A removable panel closes the side of a roller conveyor module, where the chain adjustment and the load-stop drive are reached for service. Zero is the module's middle; heights are from the floor.

- It lies on two steel flanges in one plane, from 298 to 330 and from 502 to 535 high.
- The lower flange has M5 threads at 314 high, at -254, 0 and 254 mm. The upper has them at 516 high, at -254, -82, 82 and 254 mm.
- Neighbouring covers begin 283 mm to either side. They must not touch this one.
- It may stand no more than 5 mm proud of the flanges, without its screws.
- It carries only itself, and gets knocks from passing trolleys.

One person removes it with a single key. 400 a year.

Nothing here needs a bend: both flanges lie in one plane, so a flat sheet is enough. It is laser-cut from 1.52 mm DC01 and powder coated.

It measures 564 x 235 mm. That leaves 1 mm to each neighbour and covers both flanges from 300 up to 535 mm. The corners are rounded by 1 mm.

Seven 5.5 mm holes match the M5 threads. The two rows are 202 mm apart, so the sheet is held along both long edges and only that strip can give when it is knocked.

A flat panel with a symmetrical hole pattern also fits either way round, so one part serves every side. There are four more holes of 2.5 mm under the upper row.

The model, in FreeCAD:

```python
"""Side cover."""

import FreeCAD as App
import Part
from FreeCAD import Vector

SKIN = 1.52
CLEAR = {3: 3.4, 4: 4.5, 5: 5.5, 6: 6.6, 8: 9, 10: 11}
SILL_Z = 535
COVER_BOTTOM = 300
COVER_Y = 282
COVER_LOW_Z, COVER_HIGH_Z = 314, 516
SILL_SCREWS, BASE_SCREWS = [(y, COVER_HIGH_Z) for y in (-254, -82, 82, 254)], [(y, COVER_LOW_Z) for y in (-254, 0, 254)]
SILL_HOLES = [(y, 507) for y, _ in SILL_SCREWS]


def holes(diameter, points):
    return [Part.makeCylinder(diameter / 2, SKIN + 2, Vector(-1, y, z), Vector(1, 0, 0)) for y, z in points]


cover = Part.makeBox(SKIN, 2 * COVER_Y, SILL_Z - COVER_BOTTOM, Vector(0, -COVER_Y, COVER_BOTTOM))
corners = [e for e in cover.Edges if e.BoundBox.XLength > SKIN / 2]
cover = cover.makeFillet(1, corners)
cover = cover.cut(holes(CLEAR[5], SILL_SCREWS + BASE_SCREWS) + holes(2.5, SILL_HOLES))

result = cover
Part.show(result)
```
